- Closes the three open sides of the box round a manipulator's elbow, against dust and fingers, and comes off for work on the air fittings inside.
- Datum: the elbow's upright axis, x toward the link. The link's end flange stands at x = 185 mm.
- Floor and roof plates are 104.6 mm apart. Each is 146 mm wide and ends at x = -75 mm, with both nose corners cut off 41 x 41 mm. The cover must not stand out past their edges.
- Inside it has to clear a 106 mm round housing on the axis, and fittings up to 62 mm from the middle plane.
- On each side a steel tab offers two M5 threads at x = 175.5 mm, 18 mm above and below mid-height. The tabs' outer faces are 69.8 mm from the middle plane.
- It carries only its own weight. Hands and tools scrape it at service.
- 40 a year.

One strip can wrap the nose and both sides, so there is a single piece to take off and no joint at the front. I laser-cut it from 1.21 mm stainless steel, which needs no paint where hands and tools scrape it.

It follows the plates' outline 2 mm inside their edges, which protects its rim and puts its inner face on the tabs. Four bends of 45 degrees take it round the nose. The finished U is 142 mm wide and 257 mm deep, and would close round a press brake's punch, so the corners are rolled to a 10 mm inside radius.

The strip is 100.6 mm high, which leaves 2 mm to floor and roof for weld distortion, and it stops 1 mm short of the flange. Four 6 mm holes give the M5 screws half a millimetre all round.

The part in build123d (millimetres):

```python
"""Elbow cover."""

import math
from build123d import *

PLATE = 12.7
COVER_HOLE = 6
ELBOW_L = 185
ELBOW_NOSE = 75
BOX_HALF, BOX_CORNER, BOX_RECESS, BOX_COVER_T = 73, 41, 2, 1.21
BOX_COVER_R = 10  # the cover is too deep for a press brake, so its corners are rolled
ELBOW_BOX_H = 130
TAB_L = 19.05
TAB_SCREWS = 36
Y = Vector(0, 1, 0)
Z = Vector(0, 0, 1)
UP = (Align.CENTER, Align.CENTER, Align.MIN)
SIDES = (1, -1)


def on(at, way=Z, x=None):
    """A place whose z points along way."""
    return Plane(origin=at, z_dir=way, x_dir=x).location


def boss(d, at, way, length, mode=Mode.ADD):
    with Locations(on(at, way)):
        Cylinder(d / 2, length, align=UP, mode=mode)


def bore(d, at, way, length):
    boss(d, at, way, length, Mode.SUBTRACT)


def fold(line, radius, thickness, width, plane=Plane.XY):
    """Sheet that is folded along a middle line, with this inside radius."""
    with BuildSketch(plane) as section:
        with BuildLine():
            FilletPolyline(*line, radius=radius + thickness / 2)
        trace(line_width=thickness)
    extrude(section.sketch, width, dir=plane.z_dir)


def box_outline(length, nose, inset=0):
    """Plan of the elbow box, from the link's flange round the pivot and back, drawn in by the inset."""
    half, end, cut = BOX_HALF - inset, inset - nose, BOX_CORNER - inset * (2 - math.sqrt(2))
    return [(length, half), (end + cut, half), (end, half - cut), (end, cut - half), (end + cut, -half), (length, -half)]


def box_cover_line(length, nose):
    return box_outline(length - 1, nose, BOX_RECESS + BOX_COVER_T / 2)


ELBOW_COVER_H = ELBOW_BOX_H - 2 * PLATE - 4


def box_cover(length, nose, height):
    fold(box_cover_line(length, nose), BOX_COVER_R, BOX_COVER_T, height, Plane.XY.offset(-height / 2))
    for side in SIDES:
        bore(COVER_HOLE, (length - TAB_L / 2, -BOX_HALF, side * TAB_SCREWS / 2), Y, 2 * BOX_HALF)


with BuildPart() as cover:
    box_cover(ELBOW_L, ELBOW_NOSE, ELBOW_COVER_H)

result = cover.part
```
